The battery of an outdoor robot is changed through an opening in a domed cover. Design the hatch that closes it flush.

Measured from the hinge axis toward the free edge:

- The opening runs from 11.5 to 128.5 mm and is 304 mm wide, with 9 mm corners.
- On the hinge side it has two notches, 26 mm wide and 20 mm deep, centred 77 mm to each side of the middle.
- Hinge pins: 3 mm, from 50 to 80 mm on each side of the middle. They lie 10.3 mm lower than the cover's outside in the middle of its width.
- The cover's outside is curved: radius 1,530 mm lengthwise, and 17 mm lower at the hatch's sides than in its middle.
- It opens by 95° and then rests on a face that passes 3 mm from the axis and leans 15° from upright.
- A separate catch with a magnet is glued under the middle of the free edge and holds the hatch shut. The opening has a notch for it there, 24 mm wide and 8 mm deep, which also lets a fingernail in.
- Even seam of 1.2 mm. Painted like the cover.
- 200 a year.

A doubly curved skin with hinge barrels under it would need slides in a mould. At 200 a year it is sintered in PA12 as one piece, then painted.

The hatch measures 301.6 × 114.6 mm without its tabs, which leaves the seam at the sides, at the free edge, and outside and between the tabs. Apart from the barrels, its outside is the same curved surface as the cover. The skin is 2.5 mm thick.

Between the tabs the edge has a 45° bevel of 1.8 mm on its underside, so that it swings past the cover. In the middle, where it is tightest, the cover's corner lies 15.2 mm from the axis. A square edge would swing at 14.7 mm and strike it; set back by another 0.7 mm, it would pass with only 0.1 mm, which paint and the scatter of sintering use up, and leave a seam of 1.9 mm. The bevelled edge swings at 15.7 mm and passes with 0.5 mm. At both ends of this edge, in the notches' corners, the seam widens to 3.6 mm: the cover is rounded there by 4.5 mm, and the hatch is cut square to swing clear.

Behind the tabs the seam can't be even: the notches stay open for 8.5 mm from the pins' axis, because the tabs lie back there when the hatch is open. Tails on the tabs couldn't close them to 1.2 mm either: near the tabs' inner sides a tail's upper corner would swing at 9.7 mm and strike the cover, whose lower corner lies 9.3 mm from the axis. So the brief's even seam is missed at the notches, and the lead engineer must accept that or choose another hinge.

Two tabs, 23.6 mm wide, reach into the notches and end in 9 mm barrels with 3.3 mm holes for the pins. Full barrels would stand 0.9 mm out of the cover's surface at their outer ends, so they are trimmed to that surface, which leaves 2.4 mm over the holes. Under each tab a 20 mm wide rib runs on for 60 mm and tapers into the skin, so the load of an open hatch doesn't end at the tab's root.

Each barrel has a short lug, 4.2 mm thick and tilted by 10°. Its underside is 3 mm from the axis, so it lies flat on the stop face at 95°. The tabs' inner upper corners stand highest over the pins, because the cover is domed; they are bevelled to swing clear.

CAD program (CadQuery, mm):

```python
"""Main hatch, drawn in the cover's place: X across, Z outward.

The hinge axis is at y = -1.5, z = 244.4, and the free edge lies toward -Y.
"""

import math
import cadquery as cq

DECK_TOP = 132
SKIN = 2.5  # the hatch's wall
SEAM = 1.2
SHELL_X = 329
PLAN = [(0, 398, 0), (158.5, 390, 58), (169, 163, 68), (SHELL_X, 155, 42), (SHELL_X, -155, 42), (168, -158, 64), (155, -381, 50), (0, -382, 0)]  # x, y, radius
CROWN, CROWN_Y, CROWN_RADIUS = 255, 30, 1530
SHOULDER_X, SHOULDER_DROP = 290, 42
EDGE_IN, EDGE_DOWN, WALL_DRAFT = 36, 44, 4
HATCH_X, HATCH_Y0, HATCH_Y1 = 152, -130, -13
TAB_X, TAB_WIDTH = 77, 26
HINGE_IN = 11.5
HINGE_DOWN = 3.5
LUG_TILT = 10
SWING_BEVEL = 1.8  # under the edge between the tabs
UP = cq.Vector(0, 0, 1)
SIDES = (1, -1)


def sin(degrees):
    return math.sin(math.radians(degrees))


def cos(degrees):
    return math.cos(math.radians(degrees))


def tan(degrees):
    return math.tan(math.radians(degrees))


def corner(a, b, c, radius):
    """Centre, radius and the two tangent points of the arc that rounds b."""
    u, v = (a - b).normalized(), (c - b).normalized()
    half = math.degrees(u.getAngle(v)) / 2
    return b + (u + v).normalized() * (radius / sin(half)), radius, b + u * (radius / tan(half)), b + v * (radius / tan(half))


def both(half):
    """The corners of a right half, and their mirror images."""
    return list(half) + [(-p[0], *p[1:]) for p in reversed(half) if p[0]]


def crown(x, y):
    """Height of the domed top."""
    across = (x / SHOULDER_X) ** 2
    return CROWN - (y - CROWN_Y) ** 2 / (2 * CROWN_RADIUS) - SHOULDER_DROP * across / (0.55 + 0.45 * across)


def plan_points():
    """Points round the rim."""
    corners = both(PLAN)
    spots = [cq.Vector(x, y, 0) for x, y, _ in corners]
    arcs = [corner(spots[k - 1], spots[k], spots[(k + 1) % len(spots)], p[2]) for k, p in enumerate(corners)]
    points = []
    for (centre, radius, start, end), following in zip(arcs, arcs[1:] + arcs[:1]):
        if radius:
            u, v = start - centre, end - centre
            turn = math.degrees(math.atan2(u.cross(v).z, u.dot(v)))
            for k in range(4):
                c, s = cos(turn * k / 4), sin(turn * k / 4)
                points.append(centre + cq.Vector(u.x * c - u.y * s, u.x * s + u.y * c, 0))
        goal = following[2]
        steps = max(round((goal - end).Length / 28), 1)
        points += [end + (goal - end) * (k / steps) for k in range(steps)]
    return points


def skin_net():
    """Rings of points on the outside, from below the rim up the wall, over the rounded edge and in to the crown."""
    rim = plan_points()
    inward = [(b - a).normalized().cross(UP) for a, b in zip(rim[-1:] + rim[:-1], rim[1:] + rim[:1])]
    rings = [[] for _ in range(17)]
    for p, n in zip(rim, inward):
        edge = p + n * EDGE_IN
        wall = crown(edge.x, edge.y) - EDGE_DOWN - DECK_TOP
        column = [p + n * (h * tan(WALL_DRAFT)) + cq.Vector(0, 0, DECK_TOP + h) for h in (-10, (wall - 20) / 3, (2 * wall - 10) / 3, wall)]
        for angle in (18, 36, 54, 72, 90):
            lean = (wall + EDGE_DOWN * sin(angle)) * tan(WALL_DRAFT)
            q = p + n * (lean + (EDGE_IN - lean) * (1 - cos(angle)))
            column.append(cq.Vector(q.x, q.y, crown(q.x, q.y) * sin(angle) + (DECK_TOP + wall) * (1 - sin(angle)) + (crown(edge.x, edge.y) - crown(q.x, q.y)) * sin(angle) * cos(angle)))
        for share in (0.92, 0.82, 0.7, 0.56, 0.42, 0.28, 0.15, 0.03):
            x, y = edge.x * share, CROWN_Y + (edge.y - CROWN_Y) * share
            column.append(cq.Vector(x, y, crown(x, y) if share > 0.1 else CROWN - 0.03))
        for row, q in zip(rings, column):
            row.append(q)
    return rings


def dome(wall=0):
    """The smooth body; with wall, the room that far inside it."""
    net, wires = skin_net(), []
    count, last = len(net[0]), len(net) - 1
    steps = [(b - a).Length ** 0.7 for a, b in zip(net[6], net[6][1:] + net[6][:1])]
    seams = [round(k * count / 10) for k in range(11)]
    for i, row in enumerate(net):
        points = []
        for k, p in enumerate(row):
            out = (net[min(i + 1, last)][k] - net[max(i - 1, 0)][k]).cross(row[(k + 1) % count] - row[k - 1]).normalized()
            out = UP if i == last else cq.Vector(out.x, out.y, 0) if i == 0 else out
            points.append(p - out * wall)
        rate = [(points[(k + 1) % count] - points[k - 1]) * (1 / (steps[k] + steps[k - 1])) for k in range(count)]
        edges = []
        for a, b in zip(seams, seams[1:]):
            run = [float(sum(steps[a:k])) for k in range(a, b + 1)]
            edges.append(cq.Edge.makeSpline((points + points)[a:b + 1], tangents=[rate[a], rate[b % count]], parameters=run, scale=False))
        wires.append(cq.Wire.assembleEdges(edges))
    return cq.Workplane(obj=cq.Solid.makeLoft(wires))


half = HATCH_X - SEAM
free = HATCH_Y0 + SEAM
edge = HATCH_Y1 - SEAM  # between the tabs
inner, outer = TAB_X - TAB_WIDTH / 2 + SEAM, TAB_X + TAB_WIDTH / 2 - SEAM

# the hatch's pins
y = HATCH_Y1 + HINGE_IN
z = round(crown(TAB_X + TAB_WIDTH / 2, y) - HINGE_DOWN, 1)

# the plan, with its two tabs on the hinge side
part = (
    cq.Workplane("XY", origin=(0, (free + edge) / 2, 150))
    .rect(2 * half, edge - free)
    .extrude(120)
    .edges("|Z")
    .fillet(9 - SEAM)
)
tabs = (
    cq.Workplane("XY", origin=(0, (y + edge - 10) / 2, 150))
    .pushPoints([(-TAB_X, 0), (TAB_X, 0)])
    .rect(outer - inner, y - edge + 10)
    .extrude(120)
)
part = (
    part.union(tabs)
    .edges("|Z")
    .filter(lambda e: abs(abs(e.Center().x) - outer) < 0.01 and abs(e.Center().y - edge) < 0.01)
    .fillet(4.5 + SEAM)
)

# the bevel, so that the edge clears the cover
# its cutter starts 1 mm outside that edge and sinks at 45 degrees; its arc follows the skin's underside
side, middle = (crown(x, edge) - SKIN + SWING_BEVEL + 1 for x in (inner, 0))
section = (
    cq.Workplane("XZ", origin=(0, edge + 1, 0))
    .moveTo(-inner, side)
    .threePointArc((0, middle), (inner, side))
    .lineTo(inner, z)
    .lineTo(-inner, z)
    .close()
    .val()
)
bevel = cq.Solid.extrudeLinear(cq.Face.makeFromWires(section), cq.Vector(0, -5, -5))
part = part.cut(cq.Workplane(obj=bevel))

# the room inside, less a rib at each tab
room = dome(SKIN)
for s in SIDES:
    rib = (
        cq.Workplane("YZ", origin=(s * TAB_X, 0, 0))
        .polyline([(y, z - 4.4), (y - 16, z - 4.4), (y - 60, crown(outer, y - 60) - 1), (y - 60, 270), (y, 270)])
        .close()
        .extrude(10, both=True)
    )
    room = room.cut(rib)
part = part.cut(room)

for s in SIDES:
    barrel = cq.Workplane("YZ", origin=(s * inner, y, z)).circle(9 / 2).extrude(s * (outer - inner))
    lug = (
        cq.Workplane("XY", origin=(s * TAB_X, y, z - 3))
        .box(outer - inner, 10, 4.2, centered=(True, False, False))
        .rotate((0, y, z), (1, y, z), -LUG_TILT)
    )
    pin = cq.Workplane("YZ", origin=(s * (inner - 1), y, z)).circle(3.3 / 2).extrude(s * 21)
    # so that the open tab clears the cover
    bevel = (
        cq.Workplane("XZ", origin=(0, y + 1, 0))
        .polyline([(s * inner, z + 4.6), (s * (inner + 4.4), z + 9), (s * inner, z + 9)])
        .close()
        .extrude(y - HATCH_Y1 - 1)
    )
    part = part.union(barrel).union(lug).cut(pin).cut(bevel)

# after the barrels, so that they are trimmed flush too
result = part.intersect(dome())
```
